- Squeezes a stranded wire against a fixed contact bar when the terminal's screw is turned.
- Datum: middle of the bar's thickness, on the screw's axis; up is toward the screw head.
- Bar: 0.8 mm thick, 2.5 mm wide, 2.7 mm over its barbs. It runs through the part along the wire's direction.
- Wire: lies under the bar, mostly 0.75 mm². A 2.4 mm round gauge must pass when open.
- Screw: M2.5 × 0.45. It turns but stays at its height, with its tip on the bar at +0.4 and the underside of its head at +6.4.
- Plastic pocket: 4.2 mm across the wire and 4.7 mm along it, open down to −5.9. The part slides in it and must not turn.
- Load: 0.4 Nm at a torque factor of 0.15 gives 0.4 / (0.15 × 0.0025) = 1,070 N.
- Must hold through van transport.
- 400,000 a year.

The full 1,070 N passes through the thread, yet the part has to be thin to fit a 4.2 mm pocket round a 2.5 mm bar. I fold one strip of 0.6 mm steel once round the bar and lap its ends into a double roof. One layer holds only 0.6 / 0.45 = 1.3 turns of thread; two hold 2.7.

The inner roof's free end is a 1.8 mm tenon through the side wall, which ties the loop shut. The outer roof lies 1 mm above the inner one. That keeps the tenon's slot about one thickness clear of the bend.

Outside it measures 4.0 × 4.5 mm, so the pocket stops it turning and it climbs the screw. The 2.8 mm window leaves 0.15 mm each side of the bar. Open, there is 2.6 mm under the bar for the gauge. After 2.5 mm of lift the roof is still 1.2 mm below the screw head.

It is blanked, folded, tapped through both layers, case-hardened and zinc plated.

CAD program (FreeCAD, mm):

```python
"""Clamp cage. Drawn open: its roof, tapped through both layers, lies on the bar."""

import math

import FreeCAD as App
import Part
from FreeCAD import Vector

PLAY = 0.1
BAR_T = 0.8
CAGE_T, CAGE_R, CAGE_L, CAGE_WINDOW, CAGE_CORNER, TENON_W, OPENING = 0.6, 0.3, 4.5, 2.8, 0.12, 1.8, 2.5
SCREW_D = 2.5
SCREW_L = 6
CAGE_W, CAGE_ROOF, CAGE_FLOOR = CAGE_WINDOW + 2 * CAGE_T, BAR_T / 2 + CAGE_CORNER, -BAR_T / 2 - CAGE_CORNER - OPENING


def folded(path, t, r):
    """The section of a strip t thick, folded along its middle line with inner radius r.

    The path lies in XZ and turns left by a right angle at every corner.
    """
    points = [Vector(x, 0, z) for x, z in path]
    ways = [(b - a).normalize() for a, b in zip(points, points[1:])]
    sides, starts, ends = [], [], []
    for offset, radius in ((t / 2, r), (-t / 2, r + t)):
        side = []
        start = points[0] + ways[1] * offset
        starts.append(start)
        for point, u, v in zip(points[1:-1], ways, ways[1:]):
            inward = v - u
            corner = point + inward * offset
            a, b = corner - u * radius, corner + v * radius
            middle = corner + inward * (radius * (1 - math.sqrt(0.5)))
            side += [Part.LineSegment(start, a).toShape(), Part.Arc(a, middle, b).toShape()]
            start = b
        end = points[-1] - ways[-2] * offset
        side.append(Part.LineSegment(start, end).toShape())
        ends.append(end)
        sides.append(side)
    inner, outer = sides
    edges = inner + [Part.LineSegment(*ends).toShape()] + outer[::-1] + [Part.LineSegment(*starts).toShape()]
    return Part.Face(Part.Wire(edges))


CAGE_X, CAGE_LAP, CAGE_SOLE = (CAGE_WINDOW + CAGE_T) / 2, CAGE_ROOF + CAGE_T / 2, CAGE_FLOOR - CAGE_T / 2
CAGE_TOP = CAGE_ROOF + 3 * CAGE_T + CAGE_R + PLAY
CAGE_PATH = [((CAGE_WINDOW - PLAY) / 2, CAGE_LAP), (-CAGE_X, CAGE_LAP), (-CAGE_X, CAGE_SOLE), (CAGE_X, CAGE_SOLE),
             (CAGE_X, CAGE_TOP - CAGE_T / 2), (-CAGE_W / 2, CAGE_TOP - CAGE_T / 2)]

section = folded(CAGE_PATH, CAGE_T, CAGE_R).translated(Vector(0, -CAGE_L / 2, 0))
cage = section.extrude(Vector(0, CAGE_L, 0))
slot = Part.makeBox(CAGE_T, TENON_W + PLAY, CAGE_T + PLAY,
                    Vector(CAGE_WINDOW / 2, -(TENON_W + PLAY) / 2, CAGE_LAP - (CAGE_T + PLAY) / 2))
cage = cage.cut(slot)
tenon = Part.makeBox(CAGE_W / 2, TENON_W, CAGE_T, Vector(0, -TENON_W / 2, CAGE_ROOF))
cage = cage.fuse(tenon).removeSplitter()
cage = cage.cut(Part.makeCylinder(SCREW_D / 2, SCREW_L))

result = cage
Part.show(result)
```
